- Joins a weight bench's sloping spine to its rear crossbar. The crossbar must come off for packing, with hand tools.
- Datum: centre of the crossbar's top face. The crossbar is a level tube, 70 mm front to back and 50 mm high, and its underside is 7 mm above the floor.
- The spine, a 50 x 70 mm tube, comes down from the front at 20 degrees and is welded to this part's front face.
- Two M12 bolts pass through the crossbar from front to back, 25 mm below the datum and 62 mm to each side.
- With the backrest down, two rubber bumpers, 50 mm across and centred 32 mm to each side and 8 mm ahead of the datum, press on top with 1.25 kN each.
- The rear of the bench carries about 3 kN.
- 2,000 a year; press brake available, no press tools.

A U-shaped saddle dropped over the crossbar carries the 3 kN by sitting on it, so the bolts only have to keep the two together. I bend it from 3 mm S235 plate: laser-cut blank, two 90 degree bends, 3 mm inside radius.

The inside is 71 mm wide, which leaves 0.5 mm on each side of the tube for coating and bend tolerance. The legs are 54 mm deep. They cover the tube's full 50 mm and still stop 3 mm above the floor.

At 164 mm long, the saddle leaves 20 mm from each bolt's centre to the plate's end, and its flat top takes both bumpers, whose outer edges lie 57 mm from the middle. Towards the front they reach 33 mm from the middle, 0.5 mm past the flat, where the bend has dropped only 0.02 mm. The bolt holes are 13 mm, so that a welded frame still lines up. The legs' lower corners are rounded to 3 mm. The saddle is welded to the spine and powder coated with it.

The part in CadQuery (millimetres):

```python
"""Saddle. A bent U, its web's inner face on z = 0 and its legs rising."""

import cadquery as cq

SHEET = 3
MAIN = (50, 70)
BOLT_HOLE = 13
SADDLE_L, SADDLE_LEG, SADDLE_R, SADDLE_BOLT, SADDLE_PLAY = 164, 54, 3, 62, 0.5
SADDLE_IN = MAIN[1] / 2 + SADDLE_PLAY

inside = (
    cq.Workplane("XY")
    .box(2 * SADDLE_IN, SADDLE_L, SADDLE_LEG, centered=(True, True, False))
    .edges("|Y and <Z")
    .fillet(SHEET)
)

bolt_holes = (
    cq.Workplane("YZ", origin=(0, 0, MAIN[0] / 2))
    .rarray(2 * SADDLE_BOLT, 1, 2, 1)
    .circle(BOLT_HOLE / 2)
    .extrude(SADDLE_IN + 2 * SHEET, both=True)
)

saddle = (
    cq.Workplane("XY", origin=(0, 0, -SHEET))
    .box(2 * (SADDLE_IN + SHEET), SADDLE_L, SADDLE_LEG + SHEET, centered=(True, True, False))
    .edges("|Y and <Z")
    .fillet(2 * SHEET)
    .cut(inside)
    .edges("|X and >Z")
    .fillet(SADDLE_R)
    .cut(bolt_holes)
)

result = saddle
```
